A liner insulates the copper in each slot of a servo motor's stator from the steel core.

- From the motor axis, the slot runs from a radius of 32 mm, where it is 4.8 mm wide, to 46 mm, where it is 8.5 mm wide. Its outer corners have a radius of 1.5 mm, and it is 55 mm long.
- Wires go in by hand through a 2.5 mm opening on the bore's side, after the liner.
- A wedge 4.2 mm wide then closes the slot, between radii of 32 and 32.5 mm.
- The core's ends have sharp stamped edges, and the coil bends away just beyond them.
- The winding is fed from a 320 V DC bus and may reach 155 °C before its switch trips. Resin fills what is left of the slot.
- Every tenth of a millimetre of liner takes room from copper.
- 120,000 a year.

Heat decides the material: calendered aramid paper bears 220 °C, well above the switch's 155. At 0.25 mm it takes little of the slot, and it is stiff enough to stand while wires go in.

The blank is cut on a steel-rule die and folded over a hot form to a U that is open toward the bore, since the wires come from there. Its back follows the slot's rounded outer corners, so no pocket of air is left behind it.

The legs reach in to a radius of 32.1 mm and lap the sides of the wedge by 0.4 mm, so copper finds no bare steel at that corner. The liner is 59 mm long. The 2 mm that stands out at each end keeps the wires off the core's sharp edge and lengthens the surface path from copper to steel.

The part in build123d (millimetres):

```python
"""Slot liner."""

import math
from build123d import *

SHEET = 0.5
SHEETS = 110  # a sheet more or less brings the stack within 0.25 of its length
STACK_L = SHEETS * SHEET
SLOTS, TOOTH = 24, 3.6
SLOT_TOP = 32
SLOT_BOTTOM = 46
SLOT_R = 1.5
SLOT_PITCH = 360 / SLOTS
LINER_T, CUFF = 0.25, 2
LINER_TOP = SLOT_TOP + 0.1


def tan(degrees):
    return math.tan(math.radians(degrees))


def slot_half_width(radius):
    """The teeth have parallel flanks, so the slots widen outward."""
    return radius * tan(SLOT_PITCH / 2) - TOOTH / 2 / math.cos(math.radians(SLOT_PITCH / 2))


def slot_section(top, inset=0):
    """The slot on +X from radius top outward, drawn in from its walls by inset."""
    bottom, less = SLOT_BOTTOM - inset, inset / math.cos(math.radians(SLOT_PITCH / 2))
    narrow, wide = slot_half_width(top) - less, slot_half_width(bottom) - less
    with BuildSketch() as section:
        Polygon((top, -narrow), (bottom, -wide), (bottom, wide), (top, narrow), align=None)
        fillet(section.vertices().group_by(Axis.X)[-1], SLOT_R - inset)
    return section.sketch


with BuildPart() as liner:
    with BuildSketch():
        add(slot_section(LINER_TOP))
        add(slot_section(SLOT_TOP, LINER_T), mode=Mode.SUBTRACT)
    extrude(amount=STACK_L / 2 + CUFF, both=True)

result = liner.part
```
